A toothed belt 25 mm wide runs level round an upright post in a robot's shoulder, and its weight and tracking push it towards the pulley's edges. A guide is needed at each face of the pulley, 120 a year in all. From the post's axis, the pulley's teeth end at 94.9 mm, the belt's back lies at 96.6 mm, and the housing wall stands at 145 mm. The post's seat is 28 mm in diameter. Two keys, 8 mm wide, sit in it on opposite sides, with their tops 17 mm from the axis. They are fitted first, and the lower guide has to pass over them. A locknut clamps guides and pulley together, and 2 mm lie between the belt's edge and each end of that stack. The side force is only a few newtons, in clean, dry air.

A few newtons at the rim ask for no more than thin sheet. I use 5052-H32 aluminium, 1.21 mm thick, laser-cut flat and anodised. It leaves 0.8 mm beside the belt, and a separate disc lets the pulley's teeth run out at both faces.

The outside diameter is 198 mm. Its edge stands 4 mm beyond the teeth and 2.4 mm beyond the belt's back, so the belt can't climb over, and the housing wall is still 46 mm away.

The bore is 28.4 mm, an easy slide on the 28 mm seat. Two opposite notches, 8.4 mm wide and reaching 17.5 mm from the axis, let the disc pass the fitted keys. The upper disc doesn't need them, but one shape serves both faces and can't be mixed up. Clamping alone holds the disc in place.

The part in CadQuery (millimetres):

```python
"""Shoulder disc."""

from math import pi
import cadquery as cq

THIN_SHEET = 1.21
SHOULDER_KEY = (8, 7, 25)  # width, height and length of each of the two keys
DISC_PROUD = 4
LOWER_TEETH = (120, 60)
SHOULDER_SEAT = 28


def tip_radius(teeth):
    """Of a 5M pulley."""
    return (teeth * 5 / pi - 1.14) / 2


def key_depth(key):
    """Of the seat in the shaft, to DIN 6885."""
    return {10: 5, 8: 4, 6: 3.5, 5: 3}[key[0]]


def keyway_reach(d, key):
    """From the axis to the floor of the hub's keyway."""
    return d / 2 + key[1] - key_depth(key) + 0.3


def guide_disc(teeth, d, key, play=0.4):
    """Clamped to each face of a pulley, it keeps the belt on."""
    bore = d + play
    keyways = (
        cq.Workplane("XY")
        .rect(2 * keyway_reach(bore, key), key[0] + play)
        .extrude(THIN_SHEET)
    )
    return (
        cq.Workplane("XY")
        .circle(round(tip_radius(teeth) + DISC_PROUD))
        .circle(bore / 2)
        .extrude(THIN_SHEET)
        .cut(keyways)
    )


result = guide_disc(LOWER_TEETH[0], SHOULDER_SEAT, SHOULDER_KEY)
```
